This is the equipment floor of a seed-planting robot for dry, dusty fields; one a year. Datum: frame centre, x forward, y left, mm.

It rests on rail flanges from |y| 202 to the rail walls at 225, behind a cross member at x 174. Posts fill x -92 to -67 and 129 to 154, outside |y| 200. A chain 7.6 wide at y -14 crosses it from the rear to x -267. A guide 66 wide passes down from x 128 forward.

Fixings:
- M4: x -240, -120, 15; y ±213
- M5: x -240, -198; y 48, 86
- M3: 74 x 50 about (-5, 92) and (94, 102); 40 square about (6, -14), turned 30°; (59, -161), (149, -161), (46, 172), (136, 172), (-283, 171), (-270, 171)
- 2.9 mm tapping screws, from below: (-205, 131), (-175, 191), (60, -97), (114, -53), (89, 6.75), (116, 6.75), (112, 42), (160, 42)

A 40 wide stop box presses down with 200 N at (-190, 146).

Thirty-six fixings and several cut-outs in one flat floor suit plywood on a router: a single setting, no tooling, then varnish against damp.

The stop box decides the strength. Its 200 N acts 56 mm from one support on a 404 mm span, which gives 9,650 N mm. On a strip only 40 mm wide, 9 mm plywood sees about 18 MPa, which it can carry.

The outline runs from x -295 to 173 and is 448 mm wide, so it drops between the rails with 1 mm at each side and in front. The post notches leave 3 mm round the angles. A 14 mm slot gives the chain 3.2 mm on each side; it is open at the rear and runs on to x -232. The front notch is 70 mm wide from x 126, which leaves 2 mm beside the guide.

Corners are rounded to 3.5 mm, the cutter's radius. Holes are 3.4, 4.5 and 5.5 mm for M3, M4 and M5; the tapping screws pass through 3.4 mm too.

The part in build123d (millimetres):

```python
"""Deck."""

import math
from build123d import *

DRIVE_X = -324
LEG = 25
WALL = 2
CROSS_L = 450
CAGE_L = 250
CAGE_X, CROSS_X, BEARER_X = 31, 174, -240
INNER_Y = CROSS_L / 2
FIX_Y = INNER_Y - 12  # line of the bolts and rivets in the rails' flanges
REAR_X, FRONT_X = CAGE_X - CAGE_L / 2 + WALL, CAGE_X + CAGE_L / 2 - WALL
M3_HOLE = 3.4
M4_HOLE = 4.5
M5_HOLE = 5.5
DECK_T, DECK_REAR, DECK_FRONT, DECK_HALF, DECK_CORNER = 9, -295, CROSS_X - 1, INNER_Y - 1, 3.5
DECK_BOLTS_X = (BEARER_X, -120, 15)
SLOT_END, SLOT_W, NOTCH_X, NOTCH_W = -232, 14, 126, 70
CHAIN_Y = -14
MOTOR_X = BEARER_X
MOTOR_Y = 24
FOOT_BOLTS_X = (0, 42)
FOOT_BOLTS_Y = (24, 62)
COLLAR_L = 10
COLLAR_Y = 158
RING_L = 6
SENSOR_Y = COLLAR_Y + COLLAR_L + RING_L / 2
ARM_BOLTS = (41, 54)
TUBE_W = 15
RACK_W = 10
RACK_Y = (RACK_W - TUBE_W) / 2
RACK_FAR = RACK_Y + RACK_W / 2
WALL_Y = RACK_FAR + 0.5
LIFT_MOTOR_Y = 10.5
PLATE_HALF = 39
CHEEK_T = 6
WALL_SCREWS, CHEEK_SCREWS = [(x, (WALL_Y + LIFT_MOTOR_Y) / 2) for x in (89, 116)], [(x, PLATE_HALF + CHEEK_T / 2) for x in (112, 160)]
BATTERIES = [(104, -161, 0), (91, 172, 180)]
TRAY_BOLTS = 90
BOARD_HOLES = [(x, y) for x in (-37, 37) for y in (-25, 25)]
POWER_AT, CONTROL_AT = (-5, 92), (94, 102)  # the two boards' centres on the deck
BRIDGE_AT = (6, -14)
BRIDGE_ANGLE = 30
BRIDGE_HOLES = 40
BOX_SCREW_IN = 5
STOP_BOX = (40, 70, 48)
STOP_AT = (-190, 161)
SWITCH_BOX = (64, 54, 26)
SWITCH_AT = (87, -75)
CUT = Mode.SUBTRACT
SIDES = (-1, 1)


def polar(radius, degrees):
    return radius * math.cos(math.radians(degrees)), radius * math.sin(math.radians(degrees))


def box_screws(size):
    return [(s * (size[0] / 2 - BOX_SCREW_IN), s * (size[1] / 2 - BOX_SCREW_IN)) for s in SIDES]


def moved(points, at, degrees=0):
    c, s = polar(1, degrees)
    return [(at[0] + c * x - s * y, at[1] + s * x + c * y) for x, y in points]


DECK_BOLTS = [(x, s * FIX_Y) for s in SIDES for x in DECK_BOLTS_X]
FOOT_BOLTS = [(MOTOR_X + x, MOTOR_Y + y) for x in FOOT_BOLTS_X for y in FOOT_BOLTS_Y]
BOARD_BOLTS = moved(BOARD_HOLES, POWER_AT) + moved(BOARD_HOLES, CONTROL_AT)
BRIDGE_BOLTS = moved([(a * BRIDGE_HOLES / 2, b * BRIDGE_HOLES / 2) for a in SIDES for b in SIDES], BRIDGE_AT, BRIDGE_ANGLE)
TRAY_SCREWS = [(x + s * TRAY_BOLTS / 2, y) for x, y, _ in BATTERIES for s in SIDES]
BOX_SCREWS = moved(box_screws(STOP_BOX), STOP_AT) + moved(box_screws(SWITCH_BOX), SWITCH_AT)
ARM_SCREWS = [(DRIVE_X + x, SENSOR_Y) for x in ARM_BOLTS]
DECK_HOLES = {M3_HOLE: BOARD_BOLTS + BRIDGE_BOLTS + TRAY_SCREWS + BOX_SCREWS + ARM_SCREWS + WALL_SCREWS + CHEEK_SCREWS, M4_HOLE: DECK_BOLTS, M5_HOLE: FOOT_BOLTS}
POST_CLEAR = 3
POST_NOTCH_Y = INNER_Y - LEG - POST_CLEAR


def deck_side(s):
    """One long edge from rear to front, round its two posts."""
    rear, front = REAR_X - POST_CLEAR, FRONT_X - LEG - POST_CLEAR
    back = REAR_X + LEG + POST_CLEAR
    return [(x, s * y) for x, y in [(DECK_REAR, DECK_HALF), (rear, DECK_HALF), (rear, POST_NOTCH_Y), (back, POST_NOTCH_Y), (back, DECK_HALF),
                                    (front, DECK_HALF), (front, POST_NOTCH_Y), (DECK_FRONT, POST_NOTCH_Y), (DECK_FRONT, NOTCH_W / 2), (NOTCH_X, NOTCH_W / 2)]]


CHAIN_SLOT = [(DECK_REAR, CHAIN_Y + SLOT_W / 2), (SLOT_END, CHAIN_Y + SLOT_W / 2), (SLOT_END, CHAIN_Y - SLOT_W / 2), (DECK_REAR, CHAIN_Y - SLOT_W / 2)]
DECK_OUTLINE = deck_side(-1) + deck_side(1)[::-1] + CHAIN_SLOT

with BuildPart() as deck:
    with BuildSketch() as outline:
        Polygon(*DECK_OUTLINE, align=None)
        fillet(outline.vertices(), DECK_CORNER)  # the router's radius
        for d, places in DECK_HOLES.items():
            with Locations(*places):
                Circle(d / 2, mode=CUT)
    extrude(amount=DECK_T)

result = deck.part
```
